- Spins six 1.5 ml tubes at 3,000 rpm while liquid is thrown into them from a central cup.
- Datum: the shaft's axis, and z = 0 at the level of the tube holders' pivots.
- Shaft: 6 mm, ending at z = -9, with a flat 0.5 mm deep down to z = -23.
- Six holders hang evenly spaced, with pivots 27 mm from the axis. Each is 14.4 mm across, with 4 mm trunnions measuring 20.5 mm over their ends. They swing out by 90° and are lifted out by hand.
- Each holder with a full tube weighs 5 g, centred 35 mm out when spinning.
- The cup is 26 mm across and has a 5.98 mm spigot, 4.6 mm long. Its outlets lie 4 mm above its seat and must face the tubes. It comes out for washing.
- Room: a bowl of 60 mm radius, floor at z = -38.8.
- Alcohol wiping. 600 a year.

Six pockets, each 15 mm wide and open at the rim, let the holders swing with 0.3 mm at each side. Grooves 4.3 mm wide cross them and are open above, so a holder drops in and lifts out. At speed the groove's outer wall takes its pull: 0.005 × 0.035 × 314² = 17 N.

The cup's seat lies 4 mm below the pivots, which puts its outlets level with the swung tubes. Its spigot enters the same 6.02 mm bore as the shaft, so both share one centre. An M3 set screw holds it, reached through a pocket once that holder is out. An M4 set screw grips the shaft's flat.

The disc is 76 mm across and 20 mm high, milled from 6061-T6 and hard anodised against wear. The arms between the pockets narrow to under 6 mm where they join the 7 mm floor. Each arm pulls with about 60 N, its own 14 g included, 6.5 mm above the floor's middle. That gives some 10 MPa, far below yield.

The model, in build123d:

```python
"""Recovery rotor. Here z = 0 lies 24 mm above the pivots of the tube holders."""

from build123d import *

X = Vector(1, 0, 0)
Y = Vector(0, 1, 0)
UP, DOWN = (Align.CENTER, Align.CENTER, Align.MIN), (Align.CENTER, Align.CENTER, Align.MAX)
CUT = Mode.SUBTRACT
PIVOT = -24
TUBE_R = 27
TRUNNION = 4
HUB_FOOT = -47
HUB_D = 18
SHAFT_D = 6
ROTOR_TOP = PIVOT + 9
SLINGER_SEAT = PIVOT - 4


def frame(origin, z, x=None):
    return Location(Plane(origin=origin, x_dir=x, z_dir=z))


def disc(d, low, high, at=((0, 0),), mode=Mode.ADD):
    with Locations([(*p[:2], low) for p in at]):
        Cylinder(d / 2, high - low, align=UP, mode=mode)


def bore(places, d, depth, within=Location()):
    with Locations([within.inverse() * p for p in places]):
        Cylinder(d / 2, depth, align=DOWN, mode=CUT)


SET_SCREW = frame((SHAFT_D / 2 - 0.5 + 6, 0, HUB_FOOT + 6), X)
SLINGER_SCREW = frame((0, -(SHAFT_D - 0.02) / 2 - 8, SLINGER_SEAT - 2.8), -Y)


def hub(top):
    """Reamed for the motor's shaft, with a set screw on its flat."""
    disc(HUB_D, HUB_FOOT, top)
    disc(SHAFT_D + 0.02, HUB_FOOT, 0, mode=CUT)
    bore([SET_SCREW * Pos(0, 0, 1)], 4, 9)


with BuildPart() as part:
    disc(76, PIVOT - 11, ROTOR_TOP)
    disc(34, SLINGER_SEAT, ROTOR_TOP, mode=CUT)
    with BuildSketch(Plane.XY.offset(ROTOR_TOP)):
        with PolarLocations(30, 6, 30):
            RectangleRounded(30, 15, 4.5)
    extrude(amount=-20, mode=CUT)
    with BuildSketch(Plane.XY.offset(PIVOT - TRUNNION / 2)):  # grooves for the buckets' trunnions
        with PolarLocations(TUBE_R, 6, 30):
            SlotOverall(24, TRUNNION + 0.3, rotation=90)
    extrude(amount=20, mode=CUT)
    hub(PIVOT - 11)
    bore([SLINGER_SCREW * Pos(0, 0, 5)], 3, 14)

result = part.part
```
